- Moves a toothed laminate rack from a hand-turned vertical shaft: 60° must give 36 mm, within 0.3 mm. It swings 122° each way.
- Datum: mid-height of the bearing cage. The bearings' thrust faces are 32 mm above and below.
- The shaft is 19.92 mm in diameter, with a 6 mm cross hole 10 mm below the datum for a spring pin 40 mm long. In the middle position this hole runs 20° anticlockwise, seen from above, from the square line between shaft and rack.
- The rack will be cut to match the tooth form. It is 18 mm wide, from 4 to 22 mm above the datum, and fixed to a bar face 55 mm behind the shaft axis.
- The fitter must be able to set the middle position by eye.
- Force at the teeth: 470 N. Under oil, a few moves a year.
- 300 a year.

The step settles the size: 36 mm in 60° needs a pitch radius of 34.4 mm. Module 3 with 23 teeth gives 34.5 mm and 36.13 mm of travel. Module 2.5 with 27 teeth would give 35.3 mm, outside the tolerance.

The 20 mm face overlaps the rack by 1 mm on each side. Tooth bending is about 470 / (18 × 3 × 0.33) = 26 MPa, easy for C45. The teeth are thinned by 0.25 mm for backlash.

The blank is turned and then hobbed. The hub under the teeth is 46 mm in diameter, below the 61.5 mm root circle, so the hob runs out freely. It also takes the cross pin clear of the teeth and hides its ends. Bosses of 30 mm bring the length to 63.6 mm, which leaves 0.4 mm of end play. A drilled dot on the gear's top face marks the middle position. The piece is zinc plated.

The model, in build123d:

```python
"""Pinion."""

import math
from build123d import *

MODULE, TEETH, PRESSURE, BACKLASH = 3, 23, 20, 0.25
PITCH_R = MODULE * TEETH / 2
GEAR_Z = 13
MARK_D, MARK_DEPTH, MARK_IN = 2, 1, 7  # dots on rack and pinion, which meet at the middle tap
GEAR_W, PINION_HUB_D, PINION_HUB_Z, PINION_BOSS_D, PINION_END, PINION_PIN_Z = 20, 46, -22, 30, 31.8, -10
BUSH_BORE = 20
PIN_D = 6
WHEEL_TURN = 245
HUB_PIN_TURN = 45
PIN_TURN = WHEEL_TURN + HUB_PIN_TURN


def polar(radius, angle):
    return radius * math.cos(math.radians(angle)), radius * math.sin(math.radians(angle))


def point_of(d):
    """Length of a 118 degree drill's point."""
    return d / 2 / math.tan(math.radians(59))


def turned(outline):
    """A solid about Z from its half section, as (diameter, z)."""
    with BuildPart() as body:
        with BuildSketch(Plane.XZ):
            Polygon(*[(d / 2, z) for d, z in outline], align=None)
        revolve(axis=Axis.Z)
    return body.part


def drilled(d, depth, thread=None):
    """The room of a blind hole that runs down from z = 0; a thread stops short of the bottom."""
    mouth = [(d, 0)] if thread is None else [(thread, 0), (thread, 1.5 - depth), (d, 1.5 - depth)]
    return turned([(0, 0), *mouth, (d, -depth), (0, -depth - point_of(d))])


def across(z, angle=0):
    """The plane of a cross hole at height z."""
    return Plane((0, 0, z), z_dir=(*polar(1, angle), 0))


def gear_tooth():
    """One involute tooth, pointing along x."""
    base = PITCH_R * math.cos(math.radians(PRESSURE))
    involute = lambda r: math.degrees(math.sqrt((r / base) ** 2 - 1) - math.acos(base / r))
    half = 90 / TEETH - math.degrees(BACKLASH / 2 / PITCH_R) + involute(PITCH_R)
    radii = [base + (PITCH_R + MODULE - base) * (k / 6) ** 2 for k in range(7)]
    flank = [polar(r, half - involute(r)) for r in radii]
    foot = polar(PITCH_R - 1.5 * MODULE, half)
    with BuildSketch() as tooth:
        with BuildLine():
            Polyline((foot[0], 0), foot, flank[0])
            Spline(*flank)
            mirror(about=Plane.XZ)
            CenterArc((0, 0), radii[-1], involute(radii[-1]) - half, 2 * (half - involute(radii[-1])))
        make_face()
    return tooth.sketch


GEAR_TOP, GEAR_BOTTOM = GEAR_Z + GEAR_W / 2, GEAR_Z - GEAR_W / 2
PINION_HUB = [(PINION_BOSS_D, -PINION_END), (PINION_BOSS_D, PINION_HUB_Z), (PINION_HUB_D - 2, PINION_HUB_Z), (PINION_HUB_D, PINION_HUB_Z + 1), (PINION_HUB_D, GEAR_BOTTOM)]
MESH_TURN = 90  # a tooth points at the rack

root = 2 * PITCH_R - 2.5 * MODULE
with BuildPart() as pinion:
    add(turned([(BUSH_BORE, -PINION_END), *PINION_HUB, (root, GEAR_BOTTOM), (root, GEAR_TOP),
                (PINION_BOSS_D, GEAR_TOP), (PINION_BOSS_D, PINION_END), (BUSH_BORE, PINION_END)]))
    with BuildSketch(Plane.XY.offset(GEAR_BOTTOM)):
        with PolarLocations(0, TEETH):
            add(gear_tooth())
    extrude(amount=GEAR_W)
    with Locations(across(PINION_PIN_Z, PIN_TURN - MESH_TURN)):
        Hole(PIN_D / 2)
    with Locations((PITCH_R - MARK_IN, 0, GEAR_TOP)):
        add(drilled(MARK_D, MARK_DEPTH), mode=Mode.SUBTRACT)

result = pinion.part
```
